A driverless forklift needs a floor for its hydraulic unit, above the battery bay. Positions are in mm: x from the truck's centre, y from the front wall's rear face.

- It spans two upright steel walls, 690 apart, and ties them together.
- It carries an oil tank of about 65 kg (M8 at x 360 and 580, y 61 and 609), a pump set of 67 kg (M8 at x −460 and −200, y 135 and 415) and a 10 kg valve bank (M8 at x ±115, y 542 and 602).
- The tank's drain boss, 50 across, dips into the shelf at (570, 455).
- A battery plug hangs below from M8 at x −625 and −575, y 205. Door catches need M8 at x ±644, y 125 and 165.
- Hoses pass at (0, 653) through a lined way, 300 × 44 clear; the lining is 3 thick.
- An M24 towing eye is stowed at (−600, 625).
- Closed door frames reach in to x ±668.
- Nobody can reach a nut from below once the battery is in.
- 20 a year.

The shelf is one flat plate, 1,320 × 690 × 12 mm, laser-cut from S355 and welded to both walls. It stops at x ±660, 8 mm short of the door frames.

No nut can be held from below, so all 18 M8 holes are tapped in the plate. At 12 mm thick they have 1.5 diameters of thread. The same thickness is ample for the load: 67 kg at mid-span, spread over a 400 mm strip, gives 657 × 690 / 4 = 113 N m, or 12 N/mm².

The hose way is cut 306 × 50 mm, which leaves 300 × 44 inside its lining. It ends 12 mm from the rear edge, so a strip of plate remains for the weld. A 70 mm hole leaves 10 mm all round the drain boss. The towing eye screws into its own M24 thread.

The model, in OpenSCAD:

```openscad
// Pump shelf. The front wall's rear face lies at y = 875 here, so each y is the brief's plus 875; z = 0 is the underside.

$fn = 96;

SIDES = [-1, 1];
HALF = 700;
SKIN = 2;
LOCK_AT = [1020, 985];
LOCK_KEEPER = [75, 50, 6];
LOCK_KEEPER_OUT = 52;
LOCK_KEEPER_HOLES = [-20, 20];
FRAME_T = 8;
INSIDE = HALF - SKIN - FRAME_T;
MID_Y = 875;
REAR_Y = 1590;
REAR_T = 25;
SHELF_T = 12;
SHELF_HALF = 660;
TOW_STOWED = [-600, 1500];
SHELF_PORT = [0, 1528];
SHELF_WAY = [300, 44, 20];  // width, height, corner radius
LINER = 3;
TANK = [300, 480];
TANK_X = 470;
TANK_Y = 970;
TANK_FEET = [for (s = SIDES, y = [TANK_Y - 34, TANK_Y + TANK[1] + 34]) [TANK_X + s * 110, y]];
BOSS_D = 50;
DRAIN_AT = [TANK_X + 100, 1330];
PUMP_AT = [-330, 1150];
PUMP_FEET = [for (s = SIDES, t = SIDES) [s * 130, t * 140]];
ELBOW_H = 36;  // height of an elbow's corner
VALVE_BLOCK = [260, 90, 110];
VALVE_AT = [0, SHELF_PORT[1] - ELBOW_H - VALVE_BLOCK[1] / 2];  // the lift hoses' elbows stand over the shelf's port
VALVE_SCREWS = [for (s = SIDES, t = SIDES) [s * 115, t * 30]];
PLUG_AT = [-600, 1030];
PLUG_HOLES = [for (s = SIDES) [s * 25, 50]];
LOCK_KEEPER_X = INSIDE + LOCK_KEEPER[2];
LOCK_KEEPER_SCREWS = [for (s = SIDES, y = LOCK_KEEPER_HOLES) [s * (LOCK_KEEPER_X - LOCK_KEEPER_OUT), LOCK_AT[0] + y]];

function moved(points, by) = [for (p = points) p + by];

module window(centre, size, radius) {
    translate(centre)
        offset(r = radius)
            square([size[0] - 2 * radius, size[1] - 2 * radius], center = true);
}

// Opening for a grommet of that clear size.
module cable_way(centre, way) {
    window(centre, [way[0] + 2 * LINER, way[1] + 2 * LINER], way[2] + LINER);
}

module circles(points, d) {
    for (p = points)
        translate(p) circle(d = d);
}

linear_extrude(height = SHELF_T)
    difference() {
        translate([-SHELF_HALF, MID_Y])
            square([2 * SHELF_HALF, REAR_Y - REAR_T - MID_Y]);
        cable_way(SHELF_PORT, SHELF_WAY);
        circles([DRAIN_AT], BOSS_D + 20);
        circles([TOW_STOWED], 24);
        circles(concat(
            TANK_FEET,
            moved(PUMP_FEET, PUMP_AT),
            moved(VALVE_SCREWS, VALVE_AT),
            moved(PLUG_HOLES, PLUG_AT),
            LOCK_KEEPER_SCREWS
        ), 8);
    }
```
